Two outputs of a controller chip drive one motor together, so their pins must be joined under the chip's socket. The joint has to stay visible, for learners to trace.

Take the tail of pin 3 as datum, at the socket's underside. The tail of pin 5 is 2.54 mm further back and 7.62 mm to the right. Both tails hang down 2.5 mm and are 0.5 mm wide fore and aft, 0.25 mm thick. Pin 4's tail is 2.54 mm straight behind pin 3, and pin 6's is 2.54 mm straight ahead of pin 5; neither may be touched. Another wire is soldered to pin 5 with its middle 1.75 mm below the socket.

The link carries 20 mA, is soldered by hand and gets shaken in use. Quantity: 20 a year.

At 20 mA any wire will carry the current, so handling decides: 0.45 mm copper keeps its shape when shaken and still bends easily. It is left bare and tinned, so it can be seen, probed and soldered.

The link runs diagonally between the two tails it must not touch. It lies behind pin 3 and ahead of pin 5, and stays well over 1 mm clear of pins 4 and 6. Each end is a straight of almost 2 mm, square across its tail, ending 0.7 mm past the tail's middle, so there is length for solder on both sides. The two bends have a 0.8 mm radius.

I set it a third of the way down the tails, 0.83 mm below the socket. That leaves almost 0.5 mm to the other wire on pin 5, and the iron can reach both joints. A wire bender makes all twenty the same.

The model, in build123d:

```python
"""Pin link.

x runs forward, y to the left and z up. The brief's datum, the middle of pin 3's tail at the socket's underside, lies at (-11.03, 3.81, 6.6).
"""

from build123d import *

PITCH = 2.54
ROW_Y = 7.62 / 2
POSITIONS = 8
CHASSIS_H, DECK_H = 3.2, 3.4
DECK_TOP = CHASSIS_H + DECK_H
DECK_SHIFT = 0.4  # the deck's contacts stand ahead of the posts
SOCKET_L = 10.2
SOCKET_H = 4.5
POST = 0.6  # the stock square wire nearest to a wire-wrap post's 0.64
CLIP_L = 1.7
CLIP_T = 0.25
TAIL_L = 2.5
TAIL_W = 0.5
WIRE_D = 0.45
WIRE_R = 0.8
UPPER_Z, LOWER_Z = -1.5, -3  # the levels at which other wires pass under the chassis: 1 mm of air where two cross
LEFT_RUN_Y, RIGHT_RUN_Y, GROUND_RUN_Y, GROUND_TURN_Y = 2, 0.55, -0.1, -1.1  # and their lanes
SIDE_Y, RISER_X, LOOP_X = 5.9, -11.3, -15.6  # the receiver's wires pass beside and behind the chip socket
LAP, OVERRUN, RAMP = 2, 0.7, 1.3  # of a soldered end along another wire, beyond a post, and from level to level
FILTER_Z = -4.8
FILTER_TURN_Y = -3.5


def pocket_x(position):
    return (position - (POSITIONS + 1) / 2) * PITCH


def post_x(position):
    return pocket_x(position) - CLIP_L / 2 + CLIP_T + POST / 2


def contact_x(position):
    """Positions 0 and -1 are the chip socket's overhanging ones."""
    return pocket_x(position) + DECK_SHIFT


SOCKET_X = contact_x(0.5)
SOCKET_TOP = DECK_TOP + SOCKET_H
REAR_X = SOCKET_X + SOCKET_L / 2
FOLD_X = REAR_X - WIRE_D / 2  # the receiver's leads turn down here, outboard of the chip's pins
ON_POST = (POST + WIRE_D) / 2  # from a post's middle to that of a wire that lies against it
ON_TAIL = (TAIL_W + WIRE_D) / 2
PAST = ROW_Y + OVERRUN  # a wire's end, just beyond its post
FILTER_X = post_x(2) + ON_POST
CROSS_X = post_x(6) + ON_POST
LAP_Z = UPPER_Z - WIRE_D  # of the ends that lie on the cross wire
ROOT_Z, END_Z = DECK_TOP - TAIL_L / 3, DECK_TOP - TAIL_L * 0.7  # two levels on the overhanging tails
INNER_TAIL_X, OUTER_TAIL_X = contact_x(0) - ON_TAIL, contact_x(-1) - ON_TAIL
FEED_X, TURN_X, RISE_X, LOOP_Z = post_x(5) + ON_POST, post_x(1.35), FOLD_X - WIRE_D, DECK_TOP + SOCKET_H / 2
WIRES = {
    # chip pin 3 to pin 5, under the overhang
    "pin_link": [(INNER_TAIL_X, PAST, ROOT_Z), (INNER_TAIL_X, PAST - LAP, ROOT_Z), (contact_x(-1) + ON_TAIL, LAP - PAST, ROOT_Z), (contact_x(-1) + ON_TAIL, -PAST, ROOT_Z)],
    # pin 5 to left leg 5
    "left_output_wire": [(OUTER_TAIL_X, -PAST, END_Z), (OUTER_TAIL_X, LEFT_RUN_Y / 2, END_Z), (INNER_TAIL_X, LEFT_RUN_Y, UPPER_Z), (FEED_X, LEFT_RUN_Y, UPPER_Z), (FEED_X, PAST, UPPER_Z)],
    # pin 6 to right leg 1, which is pin 7, and on to right leg 5
    "right_output_wire": [(INNER_TAIL_X, -ROW_Y, ROOT_Z), (INNER_TAIL_X, -ROW_Y, CHASSIS_H), (INNER_TAIL_X, ON_POST - ROW_Y, UPPER_Z), (TURN_X, ON_POST - ROW_Y, UPPER_Z),
                          (TURN_X, RIGHT_RUN_Y, UPPER_Z), (FEED_X, RIGHT_RUN_Y, UPPER_Z), (FEED_X, -PAST, UPPER_Z)],
    # right leg 2 to the cross wire
    "ground_wire": [(FILTER_X, -PAST, UPPER_Z), (FILTER_X, GROUND_TURN_Y, UPPER_Z), (FILTER_X + RAMP, GROUND_RUN_Y, LOWER_Z), (CROSS_X - RAMP, GROUND_RUN_Y, LOWER_Z),
                    (CROSS_X, GROUND_RUN_Y, LAP_Z), (CROSS_X, LAP, LAP_Z)],
    # between both legs 6
    "cross_wire": [(0, -PAST, 0), (0, PAST, 0)],
    # leg 7 to leg 8
    "leg_link": [(-OVERRUN, 0, 0), (PITCH + OVERRUN, 0, 0)],
    # filter resistor to the receiver's supply
    "supply_wire": [(FILTER_X - OVERRUN, FILTER_TURN_Y, FILTER_Z - WIRE_D), (FILTER_X - OVERRUN - LAP, FILTER_TURN_Y, FILTER_Z - WIRE_D), (RISER_X, SIDE_Y, LOWER_Z),
                    (RISER_X, SIDE_Y, LOOP_Z), (RISE_X, SIDE_Y, LOOP_Z), (RISE_X, SIDE_Y, SOCKET_TOP + LAP)],
    # pin 4 round the rear of the chip socket to the receiver's output
    "signal_wire": [(OUTER_TAIL_X, ROW_Y - OVERRUN, ROOT_Z), (OUTER_TAIL_X, SIDE_Y, ROOT_Z), (LOOP_X, SIDE_Y, LOOP_Z), (LOOP_X, -SIDE_Y, LOOP_Z), (RISE_X, -SIDE_Y, LOOP_Z), (RISE_X, -SIDE_Y, SOCKET_TOP + LAP)],
}
corners = WIRES["pin_link"]
radius = WIRE_R

with BuildPart() as wire:
    with BuildLine() as path:
        if len(corners) > 2:
            FilletPolyline(*corners, radius=radius)
        else:
            Line(*corners)
    with BuildSketch(Plane(corners[0], z_dir=Vector(corners[1]) - Vector(corners[0]))):
        Circle(WIRE_D / 2)
    sweep(path=path.line)

result = wire.part
```
